- Job: hang a vacuum pump's exhaust pipe, 25 mm in diameter, under a steel bearer inside a machine cabinet.
- The bearer is a 38 mm square tube that runs across the pipe. The pipe's axis is 33 mm below its underside.
- Two plastic pipe clamps hold the pipe. The first is centred under the bearer, the second 120 mm further back, where there is no frame above.
- Each clamp covers 50 mm across the pipe and 30 mm along it, and reaches 18 mm above and below the pipe's axis. Its two M6 × 45 screws, 33 mm apart, come from below through 36 mm of clamp.
- The pipe ends in a flange 308 mm behind the first clamp. Allow 100 N there, up or down, from the customer's hose.
- The pump stands on rubber mounts and reaches the pipe through a flexible hose.
- 25 are needed a year.

Only the first clamp has a frame member above it, so the pad must reach back as a short cantilever.

Its outline is laser cut from 15 mm S235 plate. The four holes are drilled 5 mm and tapped M6, as a laser does not cut so small a hole cleanly in this thickness. The pad is then welded under the bearer and powder coated with the frame. The thickness fills the 33 mm above the pipe's axis, less the 18 mm of clamp. It also suits the screws: 9 mm of each enters the pad. Above the front pair the bearer closes the holes, and 6 mm remains before a screw tip would meet it.

The outline is 56 × 150 mm. That is 3 mm more than the clamps on each side, and level with their ends.

With 100 N at the flange, the rear clamp takes 100 × 308 / 120 = 257 N. It sits 101 mm behind the bearer's face. The section modulus is 56 × 15² / 6 = 2,100 mm³, so the stress is 257 × 101 / 2,100 = 12 MPa.

The model, in FreeCAD:

```python
"""Clamp pad."""

import FreeCAD as App
import Part
from FreeCAD import Vector

LUG_T = 15
PIPE_CLAMP_L = 50
PIPE_CLAMP_W = 30
PIPE_CLAMP_PITCH = 33
PIPE_CLAMP_Y = (0, 120)


def pair(x, y=0):
    return [(-x, y), (x, y)]


def holes(d, z0, z1, centres=((0, 0),)):
    return [Part.makeCylinder(d / 2, z1 - z0, Vector(x, y, z0)) for x, y in centres]


def slab(wide, high, radius, z0, z1, centre=(0, 0)):
    x, y = centre
    box = Part.makeBox(wide, high, z1 - z0, Vector(x - wide / 2, y - high / 2, z0))
    corners = [e for e in box.Edges if e.BoundBox.ZLength > (z1 - z0) / 2]
    return box.makeFillet(radius, corners)


pad = slab(PIPE_CLAMP_L + 6, PIPE_CLAMP_Y[1] + PIPE_CLAMP_W, 3, 0, LUG_T, (0, PIPE_CLAMP_Y[1] / 2))
pad = pad.cut(holes(6, 0, LUG_T, [p for y in PIPE_CLAMP_Y for p in pair(PIPE_CLAMP_PITCH / 2, y)]))

result = pad
Part.show(result)
```
